- One of two upright handles by which a 4.5 kg instrument is drawn out of its rack, with two fingers and a thumb on each. One shape serves both sides.
- Load: 150 N straight outwards.
- It stands on a panel 3 mm thick and 88.1 high. Heights count from the panel's lower edge.
- Rack screws stand 11.05 mm outboard of the handle's centre line, at heights 5.95 and 82.15, with heads up to 12 mm across.
- The rack's rail touches the panel's back from 3.5 mm outboard of the centre line. No fixings may show in front.
- A door closes 30 mm in front of the panel.
- Wiped with alcohol.
- 200 a year, without money for a mould or die.

Without a die, the handle is milled from 6061-T6 plate. Its profile runs through the width, so contour cuts from one side shape all but the second side's rounded edges. The inside corners have a radius of 10.5 mm, at the ends concentric with the outer 17 mm, which leaves an even 6.5 mm bar.

The width is 9.5 mm: half of it, 4.75, stays 0.3 mm clear of a 12 mm screw head. The handle stands 25 mm proud. Posts at heights 4.5, 55 and 83.5 leave a finger opening of 44 x 18.5 mm below and a shorter one above, where 15 shallow grooves give the thumb a hold.

Taken as a simple beam between post centres, the lower bar sees 150 x 50.5 / 4 = 1.9 N·m, or 29 MPa with its edges rounded.

Left square, the edges along bars and posts would cut into fingers that pull with 150 N. They have a radius of 1 mm on both sides, the second side cut after the part is turned over.

Each post has an M4 thread 8.2 mm deep for a countersunk screw from behind, flush under the rail.

CAD program (FreeCAD, mm):

```python
"""Handle."""

import math
import FreeCAD as App
import Part
from FreeCAD import Vector

HANDLE_W = 9.5
HANDLE_OUT = 25
HANDLE_R = 17
HANDLE_BAR = 6.5
GRIP_R = 10.5
POSTS = (4.5, 55, 83.5)
GROOVE_D, GROOVE_LIFT, GROOVE_PITCH, GROOVE_FROM, GROOVE_COUNT = 1.2, 0.15, 1.7, 63.5, 15
POST_TAP, POST_DRILL = 8.2, 9.5  # M4
EDGE_R = 1


def arch(x1, x2, y1, y2, r):
    """A block as thick as the handle, with its two outer corners rounded."""
    box = Part.makeBox(x2 - x1, y2 - y1, HANDLE_W, Vector(x1, y1, -HANDLE_W / 2))
    corners = [e for e in box.Edges if e.BoundBox.XLength < 0.01 and e.CenterOfMass.y > y2 - 0.01]
    return box.makeFillet(r, corners)


def handle_outline():
    """x runs up the panel and y out from it."""
    low, high = POSTS[0] - HANDLE_BAR / 2, POSTS[-1] + HANDLE_BAR / 2
    body = arch(low, high, 0, HANDLE_OUT, HANDLE_R)
    for a, b in zip(POSTS, POSTS[1:]):
        body = body.cut(arch(a + HANDLE_BAR / 2, b - HANDLE_BAR / 2, -1, HANDLE_OUT - HANDLE_BAR, GRIP_R))
    return body


def grooves():
    """The thumb grooves run up the bar and round its top corner."""
    corner, r = POSTS[-1] + HANDLE_BAR / 2 - HANDLE_R, HANDLE_R + GROOVE_LIFT
    runs = [GROOVE_FROM + GROOVE_PITCH * i - corner for i in range(GROOVE_COUNT)]
    return [(corner + min(s, 0) + r * math.sin(max(s, 0) / r), HANDLE_OUT - HANDLE_R + r * math.cos(max(s, 0) / r)) for s in runs]


def post_hole(x):
    """A tapped hole up a post, with its drill point."""
    out = Vector(0, 1, 0)
    tap = Part.makeCylinder(2, POST_TAP, Vector(x, 0, 0), out)
    drill = Part.makeCylinder(1.65, POST_DRILL - POST_TAP, Vector(x, POST_TAP, 0), out)
    point = Part.makeCone(1.65, 0, 1, Vector(x, POST_DRILL, 0), out)
    return tap.multiFuse([drill, point])


result = handle_outline()
# Fingers pull on the edges along bars and posts; the feet stay square where they meet the panel
edges = [e for e in result.Edges if abs(e.CenterOfMass.z) > HANDLE_W / 2 - 0.01 and e.CenterOfMass.y > 0.01]
result = result.makeFillet(EDGE_R, edges)
for x, y in grooves():
    result = result.cut(Part.makeCylinder(GROOVE_D / 2, HANDLE_W, Vector(x, y, -HANDLE_W / 2)))
for x in POSTS:
    result = result.cut(post_hole(x))

Part.show(result)
```
